Two parallel rails of 30 mm square slotted aluminium profile, 400 mm between centres, form the upper frame of a ground robot, and their front ends need a tie that holds them square and at that distance. The tie also carries a laser scanner of 0.83 kg on a bracket, fastened to the tie's front face with two M6 screws 35 mm to each side of the middle, with the scanner's axis 60 mm ahead of that face; allow for 3 g on rough ground. The bar under the robot arm's pedestal lies across both rails and along the tie's top face, with posts 60 and 140 mm to each side of the tie's middle; allow for 500 N down from these four. The tie has to lie level with the rails, which may be drilled crosswise, and five a year are built.

Lying level with the rails means fitting between them, so the length is 400 − 30 = 370 mm. I use the same 30 mm profile in 6063-T6. Sawn square, its ends set the rails at right angles without a corner bracket, and its front slot takes the scanner bracket's M6 nuts with no drilling.

The profile's 6.8 mm core is already the right size to tap M8. Both ends are tapped 20 mm deep, and one screw through each rail draws the joint tight.

One screw an end holds against twisting by friction alone. The scanner's 0.83 kg at 3 g is 24 N, and 60 mm ahead of the face, 75 mm from the axis, that makes 1.8 N m, which is little for two clamped M8 joints.

The pedestal's 500 N weighs more. At worst, with the arm reaching to one side, it all comes down through one post. The tie bends most under a post 60 mm from the middle, 125 mm from one end and 245 mm from the other: 500 N × 125 × 245 / 370 is 41 N m, and on the profile's section modulus of 2.5 cm³ that is 17 MPa, against a yield of 170 MPa. An end carries most under a post 140 mm from the middle: 500 N × 325 / 370 is 440 N, which passes to the rail by friction. At a coefficient of 0.15 that takes a pull of 2.9 kN, which an M8 screw gives at about 5 N m.

CAD program (CadQuery, mm):

```python
"""Front member. It lies along z, with one end at z = 0 and its middle at z = 185; its four sides are alike."""

import cadquery as cq

RAIL_Y = 200
PROFILE = 30
SLOT = 8.2
SLOT_LIP = 2.2
CORE_D = 6.8

HALF = PROFILE / 2
SLOT_SIDE = [(SLOT / 2, HALF), (SLOT / 2, HALF - SLOT_LIP), (8.25, HALF - SLOT_LIP), (8.25, 10), (4.25, 6)]
PROFILE_FACE = [(HALF - 1, HALF)] + SLOT_SIDE + [(-x, y) for x, y in SLOT_SIDE[::-1]] + [(1 - HALF, HALF)]
PROFILE_LINE = [(x * c - y * s, x * s + y * c) for c, s in ((1, 0), (0, 1), (-1, 0), (0, -1)) for x, y in PROFILE_FACE]
length = 2 * RAIL_Y - PROFILE

bar = cq.Workplane("XY").polyline(PROFILE_LINE).close().extrude(length)
bar = bar.faces(">Z").workplane().hole(CORE_D)
for end in ("<Z", ">Z"):
    bar = bar.faces(end).workplane().hole(8, 20)

result = bar
```
